This is the fixed foot of a small robot arm, 120 a year, used indoors. Measure from the turning axis at bench level, X forward. The bench has four M10 threads on a 146 mm square and 6 mm pins at (52, 76) and (-52, -76). A reducer sits at height 146: 84 mm pilot, 110 mm body, twelve M4 on 102 mm. Its motor hangs from a plate seated at height 121, with M5 screws at X -81.8, 37 mm to each side; the belt between them, with its pulleys' flanges, is 55 mm wide, at heights 126.5 to 139.5. The arm turns above height 184 and tilts the reducer with 204 Nm. A stop post at X -117 has a 16 × 20 mm spigot and an M6 screw, and takes 18 kN sideways, about 10 mm above the base's top. A connector box bolts on at X -128 with M4 at ±51, heights 20 and 162. A 120 mm round plate closes the underside, centred at X 20, with four M4 on 108 mm. A 5 mm pin, put down through the arm into the base's top at (0, 84), marks the turning axis's zero.

The job is a stiff seat for the reducer over a room for motor, belt and cables. At 120 a year a hollow body like this suits a sand casting in A356, machined from above, below and behind, and painted. The core leaves through the top, the floor and a rear window, and the motor later goes in through that window.

The outside is a drum of 90 mm radius with 6 mm walls and a narrower block behind it. The reducer's deck is 14 mm thick and blends into the drum. Over the belt only 6 mm remains, so a rib 14 mm high crosses the deck's rear edge.

The stop's spigot bears a mean 18,000 / (16 × 20) = 56 MPa, but far more at its edge: the force acts 20 mm from the spigot's middle, which makes about 56 × (1 + 6 × 20 / 20) = 390 MPa there. A356-T6 yields at about 200 MPa, so a runaway can dent the hole's mouth and leave the post leaning. After one, gauge the hole before the arm runs again, and change the base if it is no longer round. The spigot sits in a boss 28 mm deep under a beam, which two arms tie to the drum. The bolts' pads are spot-faced at 14 mm, and the top ends at 182, leaving 2 mm under the turning arm.

The model, in CadQuery:

```python
"""Base."""

import math
import cadquery as cq

LEAD = 0.5  # lead-in chamfer of every seat
HOLLOW_25 = dict(body=110, pilot=84, circle=102, m=4, count=12)
BELT_PITCH = 5
PULLEY_24_NOSED = dict(teeth=24)
PULLEY_32_HOLLOW = dict(teeth=32)
DRIVER = {1: PULLEY_24_NOSED}
DRIVEN = {1: PULLEY_32_HOLLOW}
BELT = {1: 310}  # pitch lengths


def span(axis):
    """Between the two pulleys' centres."""
    small, big = (pulley["teeth"] * BELT_PITCH for pulley in (DRIVER[axis], DRIVEN[axis]))
    half = (BELT[axis] - (big + small) / 2) / 4
    return half + math.sqrt(half ** 2 - ((big - small) / math.pi) ** 2 / 8)


SPAN = {axis: span(axis) for axis in BELT}
DRUM_R, BASE_TOP, BASE_WALL, BASE_EDGE = 90, 182, 6, 2.5
BLOCK_X, BLOCK_HALF, BLOCK_R = -128, 60, 12  # the motor's room behind the drum
FOOT, FOOT_HIGH, FOOT_PAD, FOOT_HOLES, FOOT_HOLE = 184, 25, 16, 146, 11  # the holes take M10
PAD_FROM = 40  # the bolts' pads begin this far from the middle
FOOT_SEAT, FOOT_SEAT_D = 14, 22  # spot faces under the bolts' washers
FOOT_PINS, FOOT_PIN, FOOT_PIN_DEEP = [(52, 76), (-52, -76)], 6, 9  # two H7 holes from below place the robot on its bench
PEG_X = -117
STOP_SCREW = 6
PEG_SPIGOT = (16, 20)
PEG_BOSS, PEG_THREAD = 32, 8  # width of the boss under the base's beam, and the thread in it
BEAM_ARMS = (47.5, 156)  # inner face and underside of the two arms that tie that beam to the drum and the deck's rib
SKIRT_R = 104
STOCK = 2  # on faces that are machined
PRINT = 14  # a core runs on this far outside its casting
DECK, DECK_THICK, HATCH_X, HATCH, HATCH_PLATE, HATCH_DEEP = 146, 14, 20, 96, 120, 5  # J1 reducer's seat; the opening in the floor
DECK_BACK, DECK_RIB, HAUNCH, BELT_WAY = -64, (6, 14), 8, (30, 140)  # the deck's rear edge and the rib on it; its blend into the drum; half width and top of the belt's way under it
J1_LEDGE = (-90, -72, 32)  # under the J1 motor's plate: back, front, and from the middle
WINDOW_HALF, WINDOW_LOW, WINDOW_TOP, REAR_WALL = 46, 6, 165, 8  # the opening behind the J1 motor
MOTOR_AT = {1: (-SPAN[1], 0, 121)}
PLATES = {1: dict(m=5, screws=[(-3, -37), (-3, 37)])}
ZERO_PIN = {1: 5}
ZERO_AT = {1: (0, DRUM_R - BASE_WALL)}  # from the axis, in the link that carries the joint
ZERO_DEEP = 8
BOX_SCREWS = [(y, z) for y in (-51, 51) for z in (20, 162)]  # across, up


def circle_of(diameter, count, start=0, centre=(0, 0)):
    """The places of a bolt circle."""
    turns = [math.radians(start + 360 * k / count) for k in range(count)]
    return [(centre[0] + diameter / 2 * math.cos(t), centre[1] + diameter / 2 * math.sin(t)) for t in turns]


def corners(x, y, centre=(0, 0)):
    return [(centre[0] + i * x, centre[1] + j * y) for i, j in ((1, 1), (-1, 1), (-1, -1), (1, -1))]


def turned(*profile):
    """A body of revolution about Z through (radius, z)."""
    return cq.Workplane("XZ").polyline(profile).close().revolve(360, (0, 0, 0), (0, 1, 0))


def block(x0, x1, y0, y1, z0, z1):
    size = abs(x1 - x0), abs(y1 - y0), abs(z1 - z0)
    return cq.Workplane().box(*size, centered=False).translate((min(x0, x1), min(y0, y1), min(z0, z1)))


def rod(d, z0, z1, *spots):
    """Upright cylinders between two heights, on the axis if no spots are given."""
    return cq.Workplane(origin=(0, 0, z0)).pushPoints(spots or [(0, 0)]).circle(d / 2).extrude(z1 - z0)


def reamed(d, z, depth, *spots):
    """Blind H7 holes, with the drill 1 deeper; a positive depth runs upward."""
    tip = z + depth + math.copysign(1, depth)
    return rod(d, z, z + depth, *spots).union(rod(d - 0.2, z, tip, *spots))


def seat(d, z, depth, at=(0, 0)):
    """A bore with its lead-in."""
    return turned((0, z), (d / 2 + LEAD, z), (d / 2, z - LEAD), (d / 2, z - depth), (0, z - depth)).translate((*at, 0))


def base_plan(back, low, wall=0):
    """The drum and the block behind it, blended where they meet."""
    drum, half, blend = DRUM_R - wall, BLOCK_HALF - wall, 10 + wall
    y = half + blend
    x = -math.sqrt((drum + blend) ** 2 - y ** 2)
    k = drum / (drum + blend)
    return (
        cq.Workplane(origin=(0, 0, low))
        .moveTo(back, -half)
        .lineTo(x, -half)
        .tangentArcPoint((k * x, -k * y), relative=False)
        .threePointArc((drum, 0), (k * x, k * y))
        .tangentArcPoint((x, half), relative=False)
        .lineTo(back, half)
        .close()
    )


def base_skin():
    half = FOOT / 2
    pad, high = FOOT_PAD + 1.5, FOOT_HIGH + 1.5
    foot = (
        cq.Workplane()
        .polyline([(half + 1, 0), (half - 1, half), (1 - half, half), (-half - 1, 0), (1 - half, -half), (half - 1, -half)])
        .close()
        .extrude(2 * FOOT_HIGH)
        .edges("|Z").edges("<Y or >Y").fillet(6)
    )
    outline = [(-99, -20), (99, -20), (99, pad), (PAD_FROM + 6, pad), (PAD_FROM, high), (-PAD_FROM, high), (-PAD_FROM - 6, pad), (-99, pad)]
    profile = (
        cq.Sketch()
        .polygon(outline + outline[:1])
        .vertices(cq.selectors.BoxSelector((-50, 0, -1), (50, 50, 1)))
        .fillet(5)
        .reset()
    )
    steps = cq.Workplane("XZ").placeSketch(profile).extrude(half + 3, taper=1.1).mirror("XZ", union=True)
    body = (
        base_plan(BLOCK_X - 2 * STOCK, 0)
        .extrude(BASE_TOP)
        .edges("|Z and <X").fillet(BLOCK_R)
        .faces(">Z").edges().fillet(BASE_EDGE)
        .cut(block(BLOCK_X - 10, BLOCK_X, -99, 99, -1, BASE_TOP + 1))
    )
    return foot.intersect(steps).union(body)


FEET = corners(FOOT_HOLES / 2, FOOT_HOLES / 2)
PEG_DEEP = PEG_SPIGOT[1] + PEG_THREAD
HATCH_SCREWS = circle_of((HATCH + HATCH_PLATE) / 2, 4, 45, (HATCH_X, 0))


def base_room():
    ledge, back = MOTOR_AT[1][2], BLOCK_X + REAR_WALL
    low, top, inner = DECK - DECK_THICK, DECK + STOCK, DRUM_R - BASE_WALL
    deck = turned((0, low), (inner - HAUNCH, low), (inner + HAUNCH, low - 2 * HAUNCH), (inner + HAUNCH, top + 2 * HAUNCH), (inner - HAUNCH, top), (0, top))
    boss = (
        cq.Workplane("YZ", origin=(BLOCK_X - STOCK, 0, 0))
        .polyline([(-PEG_BOSS / 2, BASE_TOP - PEG_DEEP), (PEG_BOSS / 2, BASE_TOP - PEG_DEEP), (PEG_BOSS, WINDOW_TOP + 1), (-PEG_BOSS, WINDOW_TOP + 1)])
        .close()
        .extrude(-SKIRT_R - BLOCK_X + STOCK)
        .edges("|X").edges("<Z").fillet(5)
    )  # under the stop
    window = block(BLOCK_X - PRINT, back + 2, -WINDOW_HALF, WINDOW_HALF, WINDOW_LOW, WINDOW_TOP).edges("|X").fillet(5)

    room = base_plan(back, 5, BASE_WALL).extrude(BASE_TOP + PRINT - 5).faces("<Z").edges().fillet(3)
    room = room.cut(rod(300, WINDOW_TOP, 300).cut(rod(2 * SKIRT_R - 4, 0, 400)))  # the beam under the stop
    for side in (1, -1):
        room = room.cut(block(-SKIRT_R, DECK_BACK + DECK_RIB[0], side * BEAM_ARMS[0], side * DRUM_R, BEAM_ARMS[1], 300))
    room = (
        room.cut(rod(HATCH_PLATE + 6, 0, 13, (HATCH_X, 0)))
        .cut(deck.intersect(block(DECK_BACK, 99, -99, 99, 0, 200)))
        .cut(block(DECK_BACK, DECK_BACK + DECK_RIB[0], -99, 99, DECK, DECK + DECK_RIB[1]))
    )
    for side in (1, -1):
        room = room.cut(block(*J1_LEDGE[:2], side * J1_LEDGE[2], side * 70, ledge - 10, ledge + STOCK))
    return (
        room.cut(rod(ZERO_PIN[1] + 9, DECK, BASE_TOP + PRINT, ZERO_AT[1]))
        .union(rod(HOLLOW_25["pilot"] - 2 * STOCK, low - 1, top + 1))
        .union(block(DECK_BACK - 1, 0, -BELT_WAY[0], BELT_WAY[0], low - 1, BELT_WAY[1]))
        .union(rod(HATCH, -PRINT, 20, (HATCH_X, 0)))
        .union(window)
        .cut(boss)
    )


base = base_skin().cut(base_room())

# J1 reducer's seat
ring_holes = circle_of(HOLLOW_25["circle"], HOLLOW_25["count"], 180 / HOLLOW_25["count"])
base = (
    base.cut(rod(HOLLOW_25["body"] + 2, DECK, DECK + 5))
    .cut(seat(HOLLOW_25["pilot"], DECK, DECK_THICK + 1))
    .cut(rod(HOLLOW_25["m"], DECK - DECK_THICK - 1, DECK, *ring_holes))
)

# J1 motor's ledges
motor_x, _, motor_z = MOTOR_AT[1]
for side in (1, -1):
    pocket = block(J1_LEDGE[0] - 2.5, J1_LEDGE[1] + 4, side * 29, side * 46.5, motor_z, motor_z + 40)
    base = base.cut(pocket.edges("|Z").fillet(6.5))
motor_screws = [(motor_x - x, -y) for x, y in PLATES[1]["screws"]]
base = base.cut(rod(PLATES[1]["m"], motor_z - 11, motor_z, *motor_screws))

# stop peg and zero pin
base = (
    base.cut(seat(PEG_SPIGOT[0], BASE_TOP, PEG_SPIGOT[1], (PEG_X, 0)))
    .cut(rod(STOP_SCREW, BASE_TOP - PEG_DEEP, BASE_TOP, (PEG_X, 0)))
    .cut(reamed(ZERO_PIN[1], BASE_TOP, -ZERO_DEEP, ZERO_AT[1]))
)

# rear face, hatch and feet
base = (
    base.cut(cq.Workplane("YZ", origin=(BLOCK_X, 0, 0)).pushPoints(BOX_SCREWS).circle(4 / 2).extrude(REAR_WALL + 1))
    .cut(rod(HATCH_PLATE + 1, 0, HATCH_DEEP, (HATCH_X, 0)))
    .cut(rod(4, 0, 14, *HATCH_SCREWS))
    .cut(rod(FOOT_HOLE, 0, FOOT_HIGH, *FEET))
    .cut(rod(FOOT_SEAT_D, FOOT_SEAT, FOOT_SEAT + FOOT_HIGH, *FEET))
    .cut(reamed(FOOT_PIN, 0, FOOT_PIN_DEEP, *FOOT_PINS))
)

result = base
```
